It closes the underside of a robot's turning gear case and carries the main bearing. Datum: the turning axis, with z = 0 on the still base's top.

- Case face at z = 28, bounded by tangents round (0, 0) R 159, (−123.9, 86.8) R 100, (−182.5, 37.6) R 75 and (−159.8, −15.9) R 70. Twelve M8 threads lie 11 mm inside, and so do two 8 mm locating pins.
- Main bearing: outer ring 210 mm, z = 18 to 43, with twelve M8 screws on 187 mm. Below it, a 160 x 12 seal on a 130 mm shaft.
- Shaft bearings at the last three centres, flush with the face: 47 x 14, 35 x 11 and 18 x 12.
- The bearing must shift slightly to set a gear mesh.
- The base reaches z = 0 inside R 106, and z = −24 outside.
- Travel ends on a 20 mm pin at R 222, top at z = 6, with 1,206 N m. At mid-travel, the axis's zero, the pin stands on +X, and a mark here lies over the base's at 45°.
- Tilting moment 4,000 N m.
- Oil bath, drained here. 50 a year.

Bearing seats of different depths on one large plate suit a sand casting in iron, milled on both sides. Most of it is 12 mm thick, with metal added only where a seat needs it.

A 232 mm hub reaches down to z = 2, which leaves 2 mm to the base and gives the ring's screws 16 mm of thread. The hub's underside stays as cast, so the case face is milled 26 mm from it, to keep that gap. The threads run right through the floor of the oil bath, so their screws take thread sealant, and the case face takes flange sealant. The tilting moment loads the worst screw with 4 x 4,000 / (12 x 0.187) = 7.1 kN. Bosses down to z = 8 back the three shaft bearings. The main seat is bored 0.15 mm over the ring, so the ring can be shifted to close the mesh before its screws are tightened.

For the stop, a lug 26 mm thick hangs down to z = −12 at R 222. The pin pushes with 1,206 / 0.222 = 5.4 kN. At the lug's tip, 28 mm from its root, that bends it with 43 MPa. A drain thread, M16 x 1.5, has its own small boss.

CAD program (build123d, mm):

```python
"""Deck plate."""

import math
from collections import namedtuple
from functools import cache
from build123d import *

PLAN = Plane.XY
O = (0, 0)
STOCK = 3  # machining allowance on castings
DRAFT = 1.5
LEAD_IN = 0.5  # chamfer on bores, spigots and shaft ends
HOUSED = -0.012
FINE_PITCH = {16: 1.5, 20: 1.5}  # plugs, sockets and ports
PITCH = {3: 0.5, 4: 0.7, 5: 0.8, 6: 1, 8: 1.25, 12: 1.75, **FINE_PITCH}
CLEARANCE = {3: 3.4, 4: 4.5, 5: 5.5, 6: 6.6, 8: 9, 12: 13.5, 16: 18.5}
COUNTERBORE = {3: 6.5, 4: 8, 5: 10, 6: 11, 8: 15, 16: 33}
DRILL_POINT, JIG_POINT = 140, 118


def polar(radius, angle, centre=O):
    return centre[0] + radius * math.cos(math.radians(angle)), centre[1] + radius * math.sin(math.radians(angle))


def bolt_circle(diameter, count, first=0, centre=O):
    return [polar(diameter / 2, first + 360 * k / count, centre) for k in range(count)]


def bearing_of(a, b):
    """The direction from a to b."""
    return math.degrees(math.atan2(b[1] - a[1], b[0] - a[0]))


def grown(circles, by):
    return [(u, v, r + by) for u, v, r in circles]


def tangents(circles):
    """An outline is a band laid anticlockwise round circles (u, v, r); a negative r bends it inward. For each circle: where the band arrives, its middle, where it leaves."""
    normals = [bearing_of(a, b) - math.degrees(math.acos((a[2] - b[2]) / math.dist(a[:2], b[:2]))) for a, b in zip(circles, circles[1:] + circles[:1])]
    arcs = []
    for k, (u, v, r) in enumerate(circles):
        sweep = (normals[k] - normals[k - 1]) % 360 if r > 0 else -((normals[k - 1] - normals[k]) % 360)
        arcs.append([polar(r, normals[k - 1] + sweep * part, (u, v)) for part in (0, 0.5, 1)])
    return arcs


def band(circles):
    if len(circles) == 1:
        return Wire.make_circle(circles[0][2], Plane(origin=(*circles[0][:2], 0)))
    arcs = tangents(circles)
    return Wire([e for arc, following in zip(arcs, arcs[1:] + arcs[:1]) for e in (Edge.make_three_point_arc(*arc), Edge.make_line(arc[2], following[0]))])


def sketch(plane, circles, level=0):
    return plane.offset(level) * Face(band(circles))


def spaced(circles, count, first=0.0):
    """Points at even steps along an outline."""
    line = band(circles)
    return [(round(p.X, 1), round(p.Y, 1)) for p in (line.position_at((k + first) / count) for k in range(count))]


def slab(plane, circles, root, tip, draft=0, edge=0, root_edge=0):
    """An outline extruded from level root to level tip, with draft, and with its edges rounded."""
    face, way = sketch(plane, circles, root), plane.z_dir * (tip - root)
    face = face if face.normal_at().dot(way) > 0 else -face
    solid = Solid.extrude_taper(face, way, draft) if draft else Solid.extrude(face, way)
    for radius, end in ((edge, -1), (root_edge, 0)):
        if radius:
            solid = solid.fillet(radius, solid.faces().sort_by(Axis((0, 0, 0), way))[end].edges())
    return solid


def boss(plane, at, diameter, root, tip, draft=0, edge=0):
    return slab(plane, [(*at, diameter / 2)], root, tip, draft, edge)


Profile = namedtuple("Profile", "outside inside", defaults=[()])  # points (diameter, z, corner) with z rising; corner > 0 is a radius, < 0 a chamfer


def contour(profile):
    """The half section, up the outside and down the inside: points (r, z, middle), where middle is set on an arc that ends at the point."""
    inside = profile.inside or [(0, profile.outside[0][1]), (0, profile.outside[-1][1])]
    raw = [(p[0] / 2, p[1], p[2] if len(p) > 2 else 0) for p in [*profile.outside, *inside[::-1]]]
    points = []
    for before, (r, z, corner), after in zip(raw[-1:] + raw, raw, raw[1:] + raw[:1]):
        if not corner:
            points.append((r, z, None))
            continue
        a, b = bearing_of((r, z), before), bearing_of((r, z), after)
        half = math.radians(((b - a + 180) % 360 - 180) / 2)
        leg = corner / abs(math.tan(half)) if corner > 0 else -corner
        middle = polar(corner / abs(math.sin(half)) - corner, a + math.degrees(half), (r, z)) if corner > 0 else None
        points += [(*polar(leg, a, (r, z)), None), (*polar(leg, b, (r, z)), middle)]
    return [p for p, q in zip(points, points[-1:] + points) if math.dist(p[:2], q[:2]) > 1e-6]


def half_section(profile, plane=PLAN):
    points, at = contour(profile), lambda p: (p[0], 0, p[1])
    edges = [Edge.make_three_point_arc(at(p), at(q[2]), at(q)) if q[2] else Edge.make_line(at(p), at(q)) for p, q in zip(points[-1:] + points, points)]
    return plane * Face(Wire(edges))


def turned(profile, plane=PLAN):
    return Solid.revolve(half_section(profile, plane), 360, Axis(plane.origin, plane.z_dir))


Cut = namedtuple("Cut", "kind plane at start end size through point", defaults=[0, False, DRILL_POINT])


def faced(plane, circles, start, end):
    return [Cut("face", plane, circles, start, end)]


def bored(plane, points, diameter, start, end, through=False):
    """A seat H7 with a lead-in; those of the three shaft bearings are N7, by HOUSED."""
    return [Cut("bore", plane, at, start, end, diameter, through) for at in points]


def sunk(plane, points, diameter, start, end, through=False):
    """A counterbore, relief or spot face."""
    return [Cut("sink", plane, at, start, end, diameter, through) for at in points]


def drilled(plane, points, diameter, start, end, through=True):
    return [Cut("drill", plane, at, start, end, diameter, through) for at in points]


def dimple(plane, at, diameter, start, end):
    return [Cut("drill", plane, at, start, end, diameter, False, JIG_POINT)]


def reamed(plane, points, diameter, start, end, through=False):
    return [Cut("ream", plane, at, start, end, diameter, through) for at in points]


def tapped(plane, points, thread, start, end, through=False):
    return [Cut("tap", plane, at, start, end, thread, through) for at in points]


def radial(plane, angle, level, centre=O):
    """A plane whose levels run outward from an axis, and whose u runs along it."""
    origin = plane.from_local_coords((*centre, level))
    return Plane(origin, plane.z_dir, plane.from_local_coords((*polar(1, angle, centre), level)) - origin)


def sync_mark(plane, radius, angle, level, centre=O):
    """Each axis has two of these dimples, one on each link. They stand in line at its zero, where its revolution counter is set"""
    return dimple(radial(plane, angle, level, centre), O, 3, radius + 1, radius - 1.5)


def pilot_hole(cut):
    """Diameter and depth of the drilling under a hole."""
    depth = abs(cut.end - cut.start)
    if cut.kind == "tap":
        return round(cut.size - PITCH[cut.size] + 0.001, 1), depth + (0 if cut.through else 2 * PITCH[cut.size])
    if cut.kind == "ream":
        return cut.size - 0.2, depth + (0 if cut.through else 1)
    return cut.size, depth


def cutter(cut):
    """What a feature takes away."""
    if cut.kind in ("face", "pocket"):
        return slab(cut.plane, cut.at, cut.end, cut.start)
    out, depth, d = math.copysign(1, cut.start - cut.end), abs(cut.end - cut.start), cut.size
    points = [(d, -depth), (d, 0)]
    if cut.kind in ("bore", "ream"):
        points[1:] = [(d, -LEAD_IN), (d + 2 * LEAD_IN, 0)]
    inside = ()
    if cut.kind in ("drill", "tap", "ream") and not cut.through:
        core, deep = pilot_hole(cut)
        points[:0] = [(core, -deep), (core, -depth)] if core < d else []
        inside = [(0, -deep - core / 2 / math.tan(math.radians(cut.point / 2))), (0, 0)]
    return turned(Profile(points, inside), Plane(cut.plane.from_local_coords((*cut.at, cut.start)), cut.plane.x_dir, cut.plane.z_dir * out))


def machine(cuts):
    """Takes the features out of the part in hand: faces and pockets, then seats, then holes."""
    for kinds in (("face",), ("pocket",), ("bore",), ("sink",), ("drill", "ream", "tap")):
        if tools := [cutter(cut) for cut in cuts if cut.kind in kinds]:
            add(tools, mode=Mode.SUBTRACT)


BACKLASH = 0.01
WIDE_BACKLASH = 0.03  # a default that none of the gears below uses
Gear = namedtuple("Gear", "module teeth start end shift backlash", defaults=[0, WIDE_BACKLASH])


def centres(a, b):
    return a.module * ((a.teeth + b.teeth) / 2 + a.shift + b.shift)


BEARINGS = {"608": (8, 22, 7), "628": (8, 24, 8), "698": (8, 19, 6), "6800": (10, 19, 5), "6004": (20, 42, 12), "6804": (20, 32, 7), "6807": (35, 47, 7), "6912": (60, 85, 13), "6913": (65, 90, 13),
            "NJ202": (15, 35, 11), "NJ204": (20, 47, 14), "HK1212": (12, 18, 12), "HK1412": (14, 20, 12), "NK1016": (10, 17, 16)}
PLATE_HUB = 2
PLATE_BOSS = 8
PLATE_RIM = 16
SPLIT = 28
OUTPUT_GEAR, SLOW_PINION = Gear(2.5, 104, 67, 97, backlash=BACKLASH), Gear(2.5, 17, 64, 99, backlash=BACKLASH)
SLOW_GEAR, FAST_PINION = Gear(1.5, 85, 46, 64, backlash=BACKLASH), Gear(1.5, 17, 44, 66, backlash=BACKLASH)
FAST_GEAR, MOTOR_PINION = Gear(1.25, 76, 83, 97, backlash=BACKLASH), Gear(1.25, 17, 81, 99, backlash=BACKLASH)
Train = namedtuple("Train", "slow fast motor motor_turn")


def train(to_slow, to_fast, to_motor, motor_turn):
    slow = polar(centres(OUTPUT_GEAR, SLOW_PINION), to_slow)
    fast = polar(centres(SLOW_GEAR, FAST_PINION), to_fast, slow)
    return Train(slow, fast, polar(centres(FAST_GEAR, MOTOR_PINION), to_motor, fast), motor_turn)


TRAIN_1 = train(145, 220, 293, 0)
RING_OUTSIDE = 210
RING_START = 18
RING_CIRCLE = 187
RING_SCREWS = bolt_circle(RING_CIRCLE, 12, 15)
OUTPUT_SEAL = (130, 160, 12)
SLOW_BEARING, FAST_BEARING, TIP_BEARING = BEARINGS["NJ204"], BEARINGS["NJ202"], BEARINGS["HK1212"]
SCREW_INSET = 11
DECK = [(0, 0, 159), (*TRAIN_1.slow, 100), (*TRAIN_1.fast, 75), (*TRAIN_1.motor, 70)]
DECK_SCREWS = spaced(grown(DECK, -SCREW_INSET), 12, 0.3)
DECK_DOWELS = spaced(grown(DECK, -SCREW_INSET), 2, 0.135)
DECK_DRAIN, DRAIN_SEAT = (-178, 135), 12
PLATE_SEAT, PLATE_HUB_RADIUS, STOP_RADIUS, STOP_LUG, STOP_LUG_END = PLATE_RIM + 1.5, 116, 222, 24, -12


def closing_plate_body(circles, gears, bosses):
    with BuildPart() as body:
        add(slab(PLAN, circles, SPLIT + STOCK, PLATE_RIM, DRAFT, edge=3))
        add(boss(PLAN, O, 2 * PLATE_HUB_RADIUS, PLATE_RIM + 1, PLATE_HUB, 10, edge=4))
        add([boss(PLAN, at, d, PLATE_RIM + 1, PLATE_BOSS, 10, edge=3) for at, d in ((gears.slow, 70), (gears.fast, 56), (gears.motor, 32))])
        add(bosses)
        add(boss(PLAN, O, OUTPUT_SEAL[0] + 6, PLATE_HUB, SPLIT + STOCK, 3), mode=Mode.SUBTRACT)
    return body.part


def closing_plate_cuts(circles, gears, screws, dowels):
    cuts = faced(PLAN, grown(circles, 1), SPLIT + STOCK + 1, SPLIT) + bored(PLAN, [O], RING_OUTSIDE + 0.15, SPLIT, RING_START)  # the ring is shifted in this play, against a gauge in the slow shaft's seat, to close the mesh
    cuts += bored(PLAN, [O], OUTPUT_SEAL[1], RING_START, RING_START - OUTPUT_SEAL[2] - 1)
    for at, (bore, outside, width) in ((gears.slow, SLOW_BEARING), (gears.fast, FAST_BEARING), (gears.motor, TIP_BEARING)):
        cuts += bored(PLAN, [at], outside + HOUSED, SPLIT, SPLIT - width) + sunk(PLAN, [at], max(outside - 7, bore + 2), SPLIT - width, SPLIT - width - 1)
    cuts += drilled(PLAN, screws, CLEARANCE[8], SPLIT, PLATE_RIM) + sunk(PLAN, screws, COUNTERBORE[8], PLATE_HUB, PLATE_SEAT)
    return cuts + reamed(PLAN, dowels, 8, SPLIT, PLATE_RIM, True)


RING_THREADS, SYNC_1 = tapped(PLAN, RING_SCREWS, 8, RING_START, PLATE_HUB, True), 45
DECK_PLATE_CUTS = closing_plate_cuts(DECK, TRAIN_1, DECK_SCREWS, DECK_DOWELS) + sunk(PLAN, [DECK_DRAIN], 24, DRAIN_SEAT - STOCK - 1, DRAIN_SEAT)
DECK_PLATE_HOLES = RING_THREADS + tapped(PLAN, [DECK_DRAIN], 16, DRAIN_SEAT, SPLIT, True) + sync_mark(PLAN, PLATE_HUB_RADIUS - 1, SYNC_1, 10)


@cache
def deck_plate_body():
    lug = [(-STOP_RADIUS + way * 8, 0, STOP_LUG / 2 + 1) for way in (-1, 1)]
    return closing_plate_body(DECK, TRAIN_1, [slab(PLAN, lug, PLATE_RIM + 1, STOP_LUG_END, 2, edge=3), boss(PLAN, DECK_DRAIN, 24, PLATE_RIM + 1, DRAIN_SEAT - STOCK, 3)])


body = deck_plate_body()
core = None
cuts = DECK_PLATE_CUTS + DECK_PLATE_HOLES

with BuildPart() as piece:
    add(body)
    if core:
        add(core, mode=Mode.SUBTRACT)
    machine(cuts)

result = piece.part
```
